- Ties together two upright steel brackets inside a robot's tilting head, so that they move as one.
- Datum: the tilt axis, midway between the brackets.
- Brackets: 2 mm thick, inner faces 32 mm apart, against a servo of that width, which is screwed between them and reaches 35 mm above the axis. Each has two 4.5 mm holes 73 mm above the axis, one 24 mm ahead of it and one 4 mm behind.
- Room between the brackets: from 40 to 80 mm above the axis, and from 44 mm ahead of it to 11 mm behind.
- Load: if the head meets its stop on one side first, 6.5 N m about the tilt axis must cross from one bracket to the other.
- Screws go in from outside the brackets.
- Dry, indoors. 2,000 a year, one in each robot.

A solid block does this with the least work. It is sawn 32 mm long from 40 x 10 mm flat bar in 6061-T6, and the sawn length holds the brackets at the spacing that the servo sets below.

Each end has two M4 threads, 28 mm apart, matching the brackets' holes. If the pair passes all the torque as a couple, that puts 6.5 N m / 0.028 m = 232 N across each screw. With one screw at each end, only friction would keep the block from turning.

The threads are 10 mm deep and drilled to 12 mm. An M4 x 10 screw through a 2 mm bracket has 8 mm of hold, twice its diameter, and 8 mm of solid metal remains between opposite holes. The 10 mm height leaves 3 mm round each thread. The holes are tapped in a jig, and tumbling takes off the saw's burrs.

The part in FreeCAD (millimetres):

```python
"""Head brace. The origin is the block's middle, 73 mm above the tilt axis and 10 mm ahead of it; -y points ahead, and z up."""

import FreeCAD as App
import Part
from FreeCAD import Vector

SIDES = (1, -1)  # the robot's left and right
SERVO = (32, 24, 46)
BRACE = (40, 10)
BRACE_SCREW_Y = 14
BRACE_TAP = (4, 10, 12)


def tapped_hole(at, way, d, depth, drilled):
    thread = Part.makeCylinder(d / 2, depth, at, way)
    drill = Part.makeCylinder({3: 2.5, 4: 3.3, 5: 4.2, 6: 5}[d] / 2, drilled, at, way)
    return thread.fuse(drill)


def brace_holes():
    return [(Vector(s * SERVO[0] / 2, j * BRACE_SCREW_Y, 0), Vector(-s, 0, 0)) for s in SIDES for j in SIDES]


brace = Part.makeBox(SERVO[0], *BRACE, Vector(-SERVO[0] / 2, -BRACE[0] / 2, -BRACE[1] / 2))
for at, way in brace_holes():
    brace = brace.cut(tapped_hole(at, way, *BRACE_TAP))

result = brace.removeSplitter()
Part.show(result)
```
